The lower frame of a small cargo carrier is a welded rectangle. This piece closes it at the front and at the rear.
- Side rails: mild steel tube 60 wide and 50 high, wall 1.5 mm, their outer faces 360 mm apart. Their ends are cut at 45 degrees, long side outward.
- A 50 mm square tube butts against the middle of the inner face. Its underside lies 30 mm above the frame's underside.
- Load: up to 490 N downward at the middle, a quarter of the payload.
- Outdoors, in rain and mud; the corners must keep water out of the side rails.
- 600 a year.

The piece has to close two open tube ends and carry a light load between them. A length of the same 60 x 50 x 1.5 tube does both. Its 45 degree cuts meet the side rails wall to wall, so one seam round each corner seals both tubes, and equal walls weld without burning through.

It is 360 mm long on the outside. With 490 N at the middle of a 300 mm span the moment is 37 N m, about 7 MPa in this section, so strength does not set the wall; welding does. S235 matches the rails. The only work is two saw cuts, with no holes to let water in.

The model, in CadQuery:

```python
"""End rail."""

import cadquery as cq

FRAME_W = 360
RAIL_W, RAIL_H, TUBE_WALL, TUBE_R = 60, 50, 1.5, 2.5


def box_section(w, h, length, wall=TUBE_WALL):
    """Rectangular tube across X."""
    bore = (
        cq.Workplane("XY")
        .box(length, w - 2 * wall, h - 2 * wall)
        .edges("|X")
        .fillet(TUBE_R - TUBE_WALL)
    )
    return (
        cq.Workplane("XY")
        .box(length, w, h)
        .edges("|X")
        .fillet(TUBE_R + wall - TUBE_WALL)
        .cut(bore)
    )


w = RAIL_W
h = RAIL_H
length = FRAME_W

plan = (
    cq.Workplane("XY")
    .polyline([
        (-length / 2 - 1, -w / 2 - 1),
        (length / 2 + 1, -w / 2 - 1),
        (length / 2 - w - 1, w / 2 + 1),
        (w + 1 - length / 2, w / 2 + 1),
    ])
    .close()
    .extrude(h, both=True)
)

result = box_section(w, h, length).intersect(plan)
```
